- Small deck that carries the flight controller inside a drone, above its power board.
- It stands on four hexagonal standoffs, 5.5 mm across flats, with M3 threads on a 45 mm square.
- The flight controller has M3 holes on a 30.5 mm square with the same centre and directions.
- Leads come up from the power board below.
- It carries only the light controller; mass matters.
- The shop's router takes neither carbon nor glass laminate. 120 a year.

With so little load, holes and mass decide this piece. It is routed from 1.5 mm phenolic laminate, which the shop can cut and which does not conduct beneath the controller.

The outline is 55 mm square with 5 mm corners, which leaves 3.3 mm of material outside each standoff hole. All eight holes are 3.4 mm.

The middle carries nothing, so a cross-shaped window, each arm 44 x 20 mm, is cut out between the holes. It saves about 1,340 mm2 x 1.5 mm x 1.4 g/cm3 = 2.8 g and lets leads up from the board. At least 3.5 mm remains between the window and the controller's holes, and a 5.5 mm rim joins the four corners.

The model, in build123d:

```python
"""Controller plate."""

from build123d import *

PLATE_T = 1.5
M3_CLEAR = 3.4
STACK_SQUARE, CONTROLLER_SQUARE = 45, 30.5   # M3 board patterns 45 and 30.5
CONTROLLER_PLATE, CONTROLLER_R, CONTROLLER_WINDOW = 55, 5, (44, 20)   # the window is a cross, between the holes


def grid(across, along, x=0, y=0):
    return [(x + i * across / 2, y + j * along / 2) for i in (-1, 1) for j in (-1, 1)]


STACK_SCREWS = grid(STACK_SQUARE, STACK_SQUARE)
CONTROLLER_HOLES = [*STACK_SCREWS, *grid(CONTROLLER_SQUARE, CONTROLLER_SQUARE)]

with BuildPart() as plate:
    with BuildSketch() as outline:
        RectangleRounded(CONTROLLER_PLATE, CONTROLLER_PLATE, CONTROLLER_R)
        for angle in (0, 90):
            RectangleRounded(*CONTROLLER_WINDOW, CONTROLLER_R, rotation=angle, mode=Mode.SUBTRACT)
        fillet(outline.vertices().sort_by_distance((0, 0, 0))[:4], CONTROLLER_R)
    extrude(amount=PLATE_T)
    with Locations(*CONTROLLER_HOLES):
        Hole(M3_CLEAR / 2)

result = plate.part
```
